Enamelled wire must not touch the steel of a motor's slots. This piece insulates one slot.

- Slot, measured from the shaft axis along the neighbouring tooth: shoe underside at 20.9 mm, tooth root at 28.4 mm. The tooth's side is 2.6 mm from its centreline and the shoe's tip 4.25 mm.
- The slot's flat back is 28.9 mm from the axis along the slot's own centreline. Teeth are 30° apart.
- The 2.6 mm mouth must stay open for a winding needle 2 mm wide.
- The stack is 25 mm long. A moulded insulator 1 mm thick lies on the yoke and teeth at each end, and its upper parts overlap the slot's edges.
- 24 V; the wire is pulled tight, and the winding may reach 130 °C.
- Twelve to a motor, 72,000 a year.

Every tenth of a millimetre here is lost to copper, so the liner is a film: polyester, 0.25 mm thick, a class B material that suits 130 °C. It is tough enough for wire drawn tight over it. A rectangle is cut on a steel-rule die and folded along six lines to follow the slot, 0.05 mm off the steel.

Its two edges fold in under the tooth shoes and end 4.2 mm from the tooth's centreline, just short of the shoe's tip. The shoes are covered, yet the mouth stays clear for the needle.

The liner is 27 mm long, 1 mm more than the stack at each end. It therefore stands level with the moulded insulators' base, and their upper parts cover its ends. No bare steel edge is left where the wire turns out of the slot.

The part in CadQuery (millimetres):

```python
"""Slot liner. Lines the slot that lies on +x, and leaves its mouth open."""

import math
import cadquery as cq

SLOTS = 12
SHEET, SHEETS = 0.5, 50
STACK_L = SHEET * SHEETS
TOOTH_W, TOOTH_TIP, TOOTH_ROOT, SLOT_BACK = 5.2, 20.9, 28.4, 28.9
LINER_T, LINER_PLAY, LINER_LIP = 0.25, 0.05, 4.2  # polyester film, class B; its lips end under the tooth's shoe
LINED = LINER_PLAY + LINER_T
PLINTH = 1


def liner_corners(inset):
    """One face of a slot liner, from lip to lip."""
    half = math.radians(180 / SLOTS)
    c, s = math.cos(half), math.sin(half)
    tip, root, flank = TOOTH_TIP + inset, TOOTH_ROOT - inset, TOOTH_W / 2 + inset
    side = [(tip, LINER_LIP), (tip, flank), (root, flank), (root, (SLOT_BACK - inset - root * c) / s)]
    side = [(x * c + y * s, y * c - x * s) for x, y in side]
    return side + [(x, -y) for x, y in reversed(side)]


def upright_at(corners):
    """Picks the edges that stand on corners (x, y)."""
    return lambda e: any(math.dist(e.Center().toTuple()[:2], p) < 1e-3 for p in corners)


outer, inner = liner_corners(LINER_PLAY), liner_corners(LINED)

liner = (
    cq.Workplane("XY")
    .polyline(outer + inner[::-1])
    .close()
    .extrude(STACK_L + 2 * PLINTH)
)
liner = liner.edges("|Z").filter(upright_at(outer[1:-1])).fillet(2 * LINER_T)
liner = liner.edges("|Z").filter(upright_at(inner[1:-1])).fillet(LINER_T)

result = liner
```
